This nut links a caliper's push rod to its piston and makes up for pad wear. Pushed by a 120 N spring through a ball bearing, it must spin along the rod; loaded with 14 kN by the hand brake, it must stay put.

Distances run back from the piston's face. The piston offers a 25° cone seat (from the axis), 17.4 mm across at 13 mm and 22.6 mm at 18.6 mm. Ahead of it is a vented 9 mm pocket, 5 to 13 mm, to be sealed from the fluid with a 6.5 x 1.5 mm O-ring. The bearing has a 15 mm bore and its front face is at 20.5 mm.

The rod is 10 mm thick, with a Tr 10 x 8 P2 thread on its last 28 mm, the first 1.5 mm of them chamfered. Behind the thread a 7.4 mm neck runs 3 mm to the plain shank, which the nut must not reach. Its tip lies at 17.5 mm with new pads and at 37.5 mm with worn ones. The pads need 0.4 mm of end play. With new pads, whatever lies beyond 36 mm passes through a 14.8 mm hole. Make 400,000 a year.

The seat angle and the thread decide whether it holds. At a friction of 0.1 the cone resists 0.1 × 10 / sin 25° = 2.4 N mm per newton, and the thread drives with only 0.8. Under the light spring the cone is lifted, and the nut runs free on its bearing.

It is cold formed in 23MnB4 as a hollow, then turned and threaded. The head is 22 mm across, with a 14.98 mm seat for the bearing. The sleeve behind it is 14 mm, to pass the hole, and ends at 48 mm. That leaves 9 mm of full thread engaged on worn pads: 14 kN / 127 mm² = 110 MPa on the flanks.

Only the last 17 mm are threaded. Beyond them a 10.6 mm relief clears the rod; the wall there carries 14 kN / 66 mm² = 212 MPa. The teeth are thinned for the end play.

The nose is closed, and its groove squeezes the O-ring by 17%.

CAD program (CadQuery, mm):

```python
"""Adjuster nut."""

from math import radians, tan
import cadquery as cq

BORE_FLOOR = -3
POCKET = -28
PLATE_GAP = 1
RACE_T = 1
NEEDLE_T = 2
PLATE_T = 5.5
SHAFT_Y = POCKET + RACE_T + NEEDLE_T
ROD_Y = SHAFT_Y + PLATE_T + PLATE_GAP
ROD_D = 10
ROD_L = 43
ROD_THREAD = 28
ROD_LEAD = 8
ROD_STARTS = 4
NUT_CORE = 8
NUT_MAJOR = 10.5
THREAD_TIP = 0.8
ROD_PITCH = ROD_LEAD / ROD_STARTS
WORN = 16
PISTON_L = 45
PISTON_Y = BORE_FLOOR + PISTON_L + WORN
NOSE_D = 9
CONE_TOP = 13
CONE_SMALL = 17.4
CONE = 1 / tan(radians(25))  # holds three times the torque that the thread gives back
NUT_HEAD_D, NUT_HEAD, NUT_D, NUT_L, NUT_THREAD, NUT_DEPTH = 22, 20.5, 14, 48, 17, 31.5
NUT_TIP, NUT_RELIEF_D, NUT_RELIEF, NUT_GROOVE_D, NUT_GROOVE, NUT_GROOVE_W = 6.5, 10.6, 30.2, 6.5, 8.5, 2.1
NUT_NOSE_D, NUT_FRONT = NOSE_D - 0.1, CONE_TOP + 0.6
BEARING_BORE = 15
NUT_SEAT_D, NUT_SEAT = BEARING_BORE - 0.02, 4


def thread_grooves(root, crest, start, end):
    """The turns of the adjuster's trapezoidal groove that reach between two heights; one passes +x at start."""
    mouth = THREAD_TIP + abs(crest - root) * tan(radians(15))
    turn = (
        cq.Workplane("XZ")
        .polyline([(root / 2, -THREAD_TIP / 2), (root / 2, THREAD_TIP / 2), (crest / 2, mouth / 2), (crest / 2, -mouth / 2)])
        .close()
        .sweep(cq.Wire.makeHelix(ROD_LEAD, ROD_LEAD, ROD_D / 2), isFrenet=True)
    )
    return [turn.translate((0, 0, start + k * ROD_PITCH)) for k in range(-ROD_STARTS, int((end - start) / ROD_PITCH) + 2)]


def nut_profile():
    nose, head, seat = NUT_NOSE_D / 2, NUT_HEAD_D / 2, NUT_SEAT_D / 2
    return [(0, -NUT_TIP), (nose - 0.3, -NUT_TIP), (nose, -NUT_TIP - 0.5), (nose, -NUT_FRONT), (CONE_SMALL / 2 + (NUT_FRONT - CONE_TOP) / CONE, -NUT_FRONT),
            (head, -CONE_TOP - (head - CONE_SMALL / 2) * CONE), (head, -NUT_HEAD),
            (seat, -NUT_HEAD), (seat, -NUT_HEAD - NUT_SEAT), (NUT_D / 2, -NUT_HEAD - NUT_SEAT - 1), (NUT_D / 2, -NUT_L + 0.5), (NUT_D / 2 - 0.5, -NUT_L), (0, -NUT_L)]


def nut_phase():
    """How far inside the nut's open end a tooth of the rod passes +x."""
    return (ROD_Y + ROD_L - ROD_THREAD + ROD_PITCH / 2 - PISTON_Y + NUT_L) % ROD_PITCH


def make_adjuster_nut():
    nut = cq.Workplane("XZ").polyline(nut_profile()).close().revolve(360, (0, 0, 0), (0, 1, 0))
    ring = (
        cq.Workplane("XY", origin=(0, 0, -NUT_GROOVE - NUT_GROOVE_W))
        .circle(NOSE_D / 2)
        .circle(NUT_GROOVE_D / 2)
        .extrude(NUT_GROOVE_W)
    )
    bore = cq.Workplane("XY", origin=(0, 0, -NUT_L)).circle(NUT_CORE / 2).extrude(NUT_DEPTH)
    relief = (
        cq.Workplane("XY", origin=(0, 0, NUT_THREAD - NUT_L))
        .circle(NUT_RELIEF_D / 2)
        .extrude(NUT_RELIEF - NUT_THREAD)
    )
    nut = nut.cut(ring).cut(bore.union(relief))
    for groove in thread_grooves(NUT_MAJOR, NUT_CORE - 0.4, nut_phase() - ROD_PITCH - NUT_L, NUT_THREAD - NUT_L):
        nut = nut.cut(groove)
    return nut


result = make_adjuster_nut()
```
